Design a closure for the top of a steel column in a welding station. The column is an upright box tube, 200 x 300 mm outside, with 8 mm walls and 12 mm outer corner radii. It holds a bearing or a motor, and has other openings lower down.

The closure keeps spatter and dust out from above. On one of the two columns the operator lays a 1.4 kg control pendant on it, and people will lean there, so allow 1 kN at the centre. Hands and sleeves pass the edge all day. Nothing needs to be reached through the top. The columns are painted after fabrication. 400 a year are needed.

A plain plate does all of this: S235, 6 mm thick, laser cut to the tube's own outline of 200 x 300 mm with 12 mm corners. With no overhang there is no lip to catch a sleeve, and the weld can run round the outside joint.

Between the walls the plate spans 184 mm. Taking a strip as wide as that span, 1 kN at the centre gives 1,000 x 184 / 4 = 46 N m. Over 184 x 6² / 6 = 1,104 mm³ that is about 42 MPa, so a leaning person leaves no dent.

The plate has no holes: the column's other openings let air out during welding, and the top stays closed to spatter. The cut edges are tumbled before welding, since hands rest on them, and the cap is painted with its column.

CAD program (FreeCAD, mm):

```python
"""Column cap."""

import FreeCAD as App
import Part
from FreeCAD import Vector

COLUMN_W = 200
COLUMN_D = 300
COLUMN_R = 12
COLUMN_CAP_T = 6


def plate(length, width, t, r):
    """A plate centred on the origin, its upright edges rounded by r."""
    box = Part.makeBox(length, width, t, Vector(-length / 2, -width / 2, 0))
    upright = [e for e in box.Edges if abs(e.CenterOfMass.z - t / 2) < 1e-6]
    return box.makeFillet(r, upright)


cap = plate(COLUMN_W, COLUMN_D, COLUMN_CAP_T, COLUMN_R)

result = cap
Part.show(result)
```
